Thumb latch at the tail of a small quadcopter; it keeps the battery case in. Origin on the floor under the craft's centre; x sideways, y rearward, z up.

- Rails: tops z 5.5, inner edges x ±4.95, from y 29.45 back. Tunnel above them: 11.9 wide, roof z 8.8, rear end y 33.75. Open below between the rails, and there also to the rear, up to z 5.6.
- Battery case: step with underside z 7.4, x ±4.35, y 26.66 to the case's rear at 27.5. The case swings up from below and must push the latch aside by itself.
- Drawn back, the latch must be behind the bay's wall at y 28.05.
- Spring: 2.4 mm outside, along y at z 7.2, from y 29.2 to 33.7; 0.9 N shut, 2 N drawn back.
- Two 1.0 mm pins hang from the roof at (±2.95, 30.2) down to z 7.5 and stop it when the case is out.
- Load: 9 N downward on the hook in a dropped box.
- 100,000 a year.

Travel comes first: the hook's tip rests at y 26.7 and must get behind 28.05, so the slide moves 1.5 mm, to 28.2.

The slider runs on the rails with 0.8 mm of bearing a side. The thumb pad hangs between them, with three small ribs for grip. The ribs lie across the slide, 3.8 mm wide and 1 mm long, at y 29.8, 32 and 34.2; if they ran along it, the thumb would slip along them.

The hook is 8 mm wide and 2.9 mm deep at its root. The 9 N act about 1.1 mm out: 9 x 1.1 x 6 / (8 x 2.9²) = 0.9 MPa, so ABS is ample and the part is moulded. The hook's underside slopes at 60°. With a friction of 0.3, on the slope and under the tunnel's roof, the rising case then needs about 3 N to push back the 2 N spring; at 45° it would need about 8 N.

A pocket from above takes the spring. Two slots pass the pins with 0.2 mm to spare, so the hook rests on the case when it is in, and on the pins when it is out.

CAD program (CadQuery, mm):

```python
"""Retainer."""

import math
import cadquery as cq

DRAFT = 1.0
KEEL = 4.3
RAIL_X = 4.95
RAIL_TOP = 5.5
TUNNEL_TOP = 8.8
TUNNEL_END = 33.75


def drafted(half, z0, z1):
    """The plan from z0 to z1, symmetric about x = 0; its sides lean inward on the way.

    half is the outline at +x; its last point is the middle of the closing arc.
    """
    *corners, crown = half
    mirrored = [(-x, y) for x, y in reversed(corners)]
    return (
        cq.Workplane("XY", origin=(0, 0, z0))
        .polyline(corners)
        .threePointArc(crown, mirrored[0])
        .polyline(mirrored[1:], includeCurrent=True)
        .close()
        .extrude(z1 - z0, taper=DRAFT)
    )


def block(x, y, z):
    """A box between pairs of coordinates."""
    return (
        cq.Workplane("XY", origin=(sum(x) / 2, sum(y) / 2, z[0]))
        .rect(abs(x[1] - x[0]), abs(y[1] - y[0]))
        .extrude(z[1] - z[0])
    )


def both(half):
    return (-half, half)


HOOK_X, HOOK_Y, HOOK_TOP, HOOK_RAMP, RETAINER_TRAVEL = 4.0, 26.7, 7.4, 60, 1.5
RETAINER_PAD = [(RAIL_X - 0.15, 28.15), (RAIL_X - 0.15, 33.6), (2.6, 35.1), (0, 35.9)]
STOP_PINS = [(x, 30.2) for x in both(2.95)]
STOP_PIN_D = 1.0
RETAINER_SPARE = 0.2  # with the cartridge out it runs this much further forward, squarely onto both pins
SPRING_D = 2.4
SPRING_Y = (29.2, 33.7)
SPRING_Z = 7.2

front, rear, top = RETAINER_PAD[0][1], TUNNEL_END - RETAINER_TRAVEL - 0.01, HOOK_TOP - 0.1
foot = KEEL + 0.1
tip = foot + (front - HOOK_Y) * math.tan(math.radians(HOOK_RAMP))

# thumb pad
pad = drafted(RETAINER_PAD, RAIL_TOP, KEEL)

# grip ribs, across the slide
ribs = (
    cq.Workplane("XY", origin=(0, 0, foot))
    .pushPoints([(0, y) for y in (29.8, 32, 34.2)])
    .rect(2 * 1.9, 2 * 0.5)
    .extrude(-0.35, taper=20)
)

# slider
slider = drafted(
    [(5.75, front), (5.75, rear - 0.9), (3.8, rear - 0.34), (0, rear)],
    RAIL_TOP,
    TUNNEL_TOP - 0.15,
)

# hook with its lead-in
hook = (
    cq.Workplane("YZ")
    .polyline([(front + 0.3, foot), (front, foot), (HOOK_Y, tip), (HOOK_Y, top), (front + 0.3, top)])
    .close()
    .extrude(HOOK_X, both=True)
)

retainer = pad.union(ribs).union(slider).union(hook)
retainer = retainer.cut(
    block(both(SPRING_D / 2 + 0.15), (SPRING_Y[0], 33), (TUNNEL_TOP, SPRING_Z - SPRING_D / 2 - 0.1))
)
for x, y in STOP_PINS:
    retainer = retainer.cut(
        block(
            [x + way for way in both(STOP_PIN_D / 2 + 0.2)],
            (front - 1, y + STOP_PIN_D / 2 + RETAINER_SPARE),
            (TUNNEL_TOP, top),
        )
    )

result = retainer
```
